- Closes a box on a robot arm that holds an air valve. The valve exhausts into the box, and grinding dust falls on it from outside.
- The box has a floor and two end walls. Face and both long sides are open, and this part closes all three.
- Datum: middle of the front end, which stands upright against a wall. From there the box runs back 168 mm, falling by 5°; its rear end is square to that slope.
- The rear end wall is 128.2 mm wide and central. The front one is 128.7 mm wide and sits 0.5 mm low. Both end 82.6 mm above the floor's underside, with square top corners.
- Two posts with M4 threads end 83 mm above the floor's underside. They stand 17 mm back and 50 mm up, and 146 mm back and 63 mm down.
- Air arrives through a 4 mm bore. A filter mat, 152 x 70 x 3 mm, will be glued behind the openings.
- The owner opens it to service the valve.
- 400 a year.

Face and sides are one U of sheet, so two screws free the valve from three directions. It carries only itself, so 1.5 mm DC01 is enough: laser-cut, its two sides folded up, and powder coated.

The sides stand 129 mm apart inside, which leaves 0.4 mm on each side of the rear wall. At the front wall's lower corner there is an overlap of about 0.1 mm, which the thin sides take up by springing. The bends can't spring: at full length, their inside radius of 1.5 mm would run into the end walls' square top corners, by up to 0.4 mm at that same corner and by 0.06 mm at the rear, and the lid would not seat. So both bends are cut away over the last 4 mm at each end. The end walls are 3 mm thick and fill most of each cut; about 1 mm stays open behind them, some 16 mm² in all that the felt doesn't cover, under 1% of the slots' area. The sides reach down to the underside of the box's floor and cover its edges. The face follows the box: its front edge is cut at 5° to stand against the wall, and its rear edge is square to the slope. Two 4.5 mm holes meet the posts.

Sixteen slots of 5 x 22 mm and one of 9 x 42 mm let the exhaust out. Together they open about 2,030 mm², some 160 times the supply's bore, so air leaves slowly through the felt. All of them lie within the mat's 152 x 70 mm. The laser cuts them in the same pass as the outline.

The part in CadQuery (millimetres):

```python
"""Valve box lid, turned over: the origin is the middle of its front edge, on the outside of the face; x points to the front, y down and z into the box."""

import math
import cadquery as cq


def polar(radius, angle, x=0, y=0):
    return x + radius * math.cos(math.radians(angle)), y + radius * math.sin(math.radians(angle))


CLEARANCE = {3: 3.4, 4: 4.5, 5: 5.5, 6: 6.6, 8: 9, 10: 11, 12: 13.5, 16: 18}
THIN_SHEET = 1.5
VALVE_BOX = (168, 132, 83)
BOX_SLANT = 5
BOX_POSTS = ((-146, -63), (-17, 50))
VENT_ROWS, VENT = (16, -24), (5, 22, 10, 8)  # width, height, pitch, count
END_VENT, END_VENT_X = (42, 9), -153
BEND_RELIEF = 4  # cut from each end of the bends, to clear the square top corners of the box's 3 mm end walls


def bent_leg(thickness, length, width):
    """A square bend of one thickness' radius and the leg beyond it. The flat ends at the origin, heading along x."""
    return (
        cq.Workplane("XZ")
        .moveTo(0, 0)
        .threePointArc(polar(2 * thickness, -45, 0, 2 * thickness), (2 * thickness, 2 * thickness))
        .vLine(length)
        .hLine(-thickness)
        .vLine(-length)
        .threePointArc(polar(thickness, -45, 0, 2 * thickness), (0, thickness))
        .close()
        .extrude(width / 2, both=True)
    )


def box_corners(ends, sides):
    """The outline of the valve box, anticlockwise from the foot of its front wall, and set in so far at its ends and sides."""
    length, height, _ = VALVE_BOX
    slant = math.radians(BOX_SLANT)
    half, drop = height / 2 - sides, ends * math.tan(slant)
    return (*[(-ends, side * half / math.cos(slant) - drop) for side in (-1, 1)], *[polar(side * half, BOX_SLANT + 90, *polar(ends - length, BOX_SLANT)) for side in (1, -1)])


def turned_over(points):
    return tuple((x, -y) for x, y in points[::-1])


def box_walls(points):
    """For each edge, the middle of its bend's start with x pointing outward, and its length."""
    return [(cq.Plane(((a[0] + b[0]) / 2, (a[1] + b[1]) / 2, 0), (b[1] - a[1], a[0] - b[0], 0), (0, 0, 1)), math.dist(a, b)) for a, b in zip(points, points[1:] + points[:1])]


BOX_FACE = turned_over(box_corners(0, 2 * THIN_SHEET))
BOX_SIDES = box_walls(BOX_FACE)[1::2]


def box_lid_face():
    width, height, pitch, count = VENT
    slanted = cq.Workplane("XY").transformed(rotate=(0, 0, -BOX_SLANT))
    vents = (
        slanted.pushPoints([(-14 - pitch * k, -y) for y in VENT_ROWS for k in range(count)])
        .slot2D(height, width, 90)
        .extrude(THIN_SHEET)
    )
    end_vent = slanted.center(END_VENT_X, 0).slot2D(*END_VENT, 90).extrude(THIN_SHEET)
    posts = cq.Workplane("XY").pushPoints(turned_over(BOX_POSTS)).circle(CLEARANCE[4] / 2).extrude(THIN_SHEET)
    face = cq.Workplane("XY").polyline(BOX_FACE).close().extrude(THIN_SHEET)
    return face.cut(vents).cut(end_vent).cut(posts)


cover = box_lid_face()
for plane, width in BOX_SIDES:
    reliefs = (
        cq.Workplane("XY")
        .pushPoints([(THIN_SHEET, end * width / 2) for end in (-1, 1)])
        .rect(2 * THIN_SHEET, 2 * BEND_RELIEF)
        .extrude(2 * THIN_SHEET)
    )
    leg = bent_leg(THIN_SHEET, VALVE_BOX[2] - THIN_SHEET, width - 1).cut(reliefs)
    cover = cover.union(cq.Workplane(obj=leg.val().moved(plane.location)))

result = cover
```
